- Takes up to 2 W from lamps inside a drone's nose and gives it to the air outside the left wall.
- Datum: centre plane x = 0, nose's rear edge y = 0 (-y forward), deck z = 0.
- Heat arrives through a soft pad, 8 x 8 x 1 mm, on a face at x = 16, centred at y = -11.1, z = -31.
- Plastic wall: inner face x = 18.9, outer face x = 20.5.
- Window in the wall, corners (y, z): (-29, -8), (-13, -8), (-9, -12), (-9, -31), (-12, -31), (-29, -15). Nothing may stand out of it.
- M2 screws come through the wall at (-27, -4.6), (-11.5, -4.6) and (-12.5, -33.9).
- Inside, a lamp board reaches x = 16, a bracket lug reaches forward to y = -6, and the wall's floor is at z = -36.4.
- Yearly need: 60.

Heat enters at the bottom rear corner and has to spread to a window mostly above it. That calls for a solid plate that conducts well, so I use 6061-T6. The fins are shallow and the number small, so I mill it rather than pay for a die.

The base plate is 2.1 mm thick. Its inner face then lies at x = 16.8, which squeezes the 1 mm pad by 0.2 mm and still clears the lamp board by 0.8 mm. The same thickness gives the three M2 screws about five turns of thread, so no nuts are needed inside. A tongue runs down to z = -36.2 to cover the pad, and the rear edge stops 1 mm short of the lug.

The fins fill the window with 0.3 mm of play and are 1.6 mm high, flush with the wall's outside. They are 1 mm thick with 1.2 mm gaps, which a small cutter reaches easily at that depth. They run at 50 degrees.

The part in CadQuery (millimetres):

```python
"""Heat sink left."""

import math
import cadquery as cq

NOSE_W = 20.5
NOSE_WALL = 1.6
VENT, VENT_R = [(-29, -8), (-13, -8), (-9, -12), (-9, -31), (-12, -31), (-29, -15)], 1
SINK_SCREWS = [(-27, -4.6), (-11.5, -4.6), (-12.5, -33.9)]
SINK, SINK_R = [(-30.5, -2), (-7, -2), (-7, -36.2), (-15, -36.2), (-15, -30.5), (-30.5, -16)], 2
SINK_T, FIN_ANGLE, FIN_PITCH, FIN_GAP, FINS, VENT_PLAY = 2.1, 50, 2.2, 1.2, 10, 0.3


def polar(radius, angle):
    return radius * math.cos(math.radians(angle)), radius * math.sin(math.radians(angle))


NOSE_IN = NOSE_W - NOSE_WALL


def fin_gaps():
    """The centres (y, z) of the gaps between a heat sink's fins."""
    (y, z), (dy, dz) = VENT[0], polar(FIN_PITCH, FIN_ANGLE - 90)
    return [(y + dy * (k + 1.6), z + dz * (k + 1.6)) for k in range(FINS + 2)]


inside = cq.Workplane("YZ", origin=(NOSE_IN, 0, 0))

plate = inside.polyline(SINK).close().extrude(-SINK_T).edges("|X").fillet(SINK_R)
screws = inside.pushPoints(SINK_SCREWS).circle(2 / 2).extrude(-SINK_T)

gaps = inside.pushPoints(fin_gaps()).slot2D(2 * 30, FIN_GAP, FIN_ANGLE).extrude(NOSE_WALL)
fins = (
    inside.polyline(VENT).close().offset2D(-VENT_PLAY)
    .extrude(NOSE_WALL)
    .edges("|X").fillet(VENT_R - VENT_PLAY)
    .cut(gaps)
)

result = plate.cut(screws).union(fins)
```
